Please design the finger that lifts a 200 mm wafer by its rim in a plasma etcher. Three work together, 120° apart, so we need 90 a year.

Radii are from the chuck's axis, heights from the chuck's face, with the lift down.

Each finger is carried by an earthed metal post at radius 149. The post's top is 8 x 20 (20 across the radius), lies at -5, and has two M3 threads 10 apart across the radius.

The finger reaches inward through a slot 10 wide, which ends at radius 90 and has its floor at -7. Its inner part is cut in the electrode, which is live at 13.56 MHz. Round the post the opening is 14 x 24.

With the lift down, the wafer lies on the chuck and the finger must not touch it. Rising 25, the three fingers pick it up and centre it within 0.5 mm. Only its underside and edge may be touched. They share 0.3 kg. Fluorine and oxygen plasma reach the finger.

An earthed post and a live electrode meet at this finger, so it has to be an insulator, and one that plasma doesn't eat: alumina. At 90 a year no mould is worth making. Each is sawn and diamond-ground from a fired block, which keeps the shape to flats, one slope and round corners.

The arm is 8 wide and 6 thick, with 1 mm to the slot on each side and 2 below. Its tip stops at radius 92.

The tip is ground down to 3.5, so the ledge hangs 1.5 below the wafer when the lift is down. The ledge ends at radius 100.2, which gives the wafer 0.2 play toward a finger and 0.4 between two. From there a slope rises 2.5 over 2 mm and slides an off-centre wafer into place.

A foot of 10 x 20 takes the two screws. At its edge the arm sees 1 N x 52 mm / 48 mm³ = 1.1 MPa, little for alumina.

The screws don't place the finger: in its 3.4 holes it can shift 0.2 and swing 2.3 mm at the tip, more than the 1 mm to the slot. So before they are tightened, a gauge on the chuck must hold it in the middle of its slot, with the ledge's end at radius 100.1. At the drawn 100.2 the smallest 200 mm wafer, 199.8, would have 0.3 play toward a finger and 0.6 between two, over the 0.5 allowed. At 100.1 it has 0.4 at most, and the largest, 200.2, still fits.

CAD program (OpenSCAD, mm):

```openscad
// Claw finger. The origin is the middle of the post's top, at radius 149 and 5 below the chuck's face; x runs outward, z up.
// WAFER_Z (the chuck's face) and FINGER_Z (the post's top) are heights from the machine's own zero; only their difference counts here.

$fn = 96;

CLEARANCE = 3.4;  // M3
WAFER_D = 200;
WAFER_Z = 585;
CLAW_R = 149;
CLAW_W = 20;
CLAW_T = 8;
CLAW_TIP_R = 92;
FINGER_W = 8;
FINGER_Z = 580;
CLAW_DROP = 1.5;
FINGER_SLOPE = 2;
CLAW_SCREWS = [[0, -5], [0, 5]];
FINGER_T = 6;
TIP_T = WAFER_Z - CLAW_DROP - FINGER_Z;
CLAW_NEST = WAFER_D + 0.4;

eps = 0.01;

module block(x0, x1, y0, y1, z0, z1, r) {
    translate([x0, y0, z0])
        linear_extrude(z1 - z0)
            offset(r) offset(delta = -r)
                square([x1 - x0, y1 - y0]);
}

module slab(length, width, z0, z1, r) {
    block(-length / 2, length / 2, -width / 2, width / 2, z0, z1, r);
}

module screw_holes(points, d, depth) {
    for (p = points)
        translate([p[0], p[1], -eps])
            cylinder(d = d, h = depth + 2 * eps);
}

module claw_finger() {
    tip = CLAW_TIP_R - CLAW_R;
    edge = CLAW_NEST / 2 - CLAW_R;
    run = eps * FINGER_SLOPE / (FINGER_T - TIP_T);  // carries the slope on above the top

    difference() {
        union() {
            slab(CLAW_T + 2, CLAW_W, 0, FINGER_T, 2);
            block(tip, 0, -FINGER_W / 2, FINGER_W / 2, 0, FINGER_T, 2);
        }
        // the ledge for the wafer, and a slope that centres it
        rotate([90, 0, 0])
            linear_extrude(2 * FINGER_W, center = true)
                polygon([
                    [tip - eps, TIP_T],
                    [edge, TIP_T],
                    [edge + FINGER_SLOPE + run, FINGER_T + eps],
                    [tip - eps, FINGER_T + eps]
                ]);
        screw_holes(CLAW_SCREWS, CLEARANCE, FINGER_T);
    }
}

claw_finger();
```
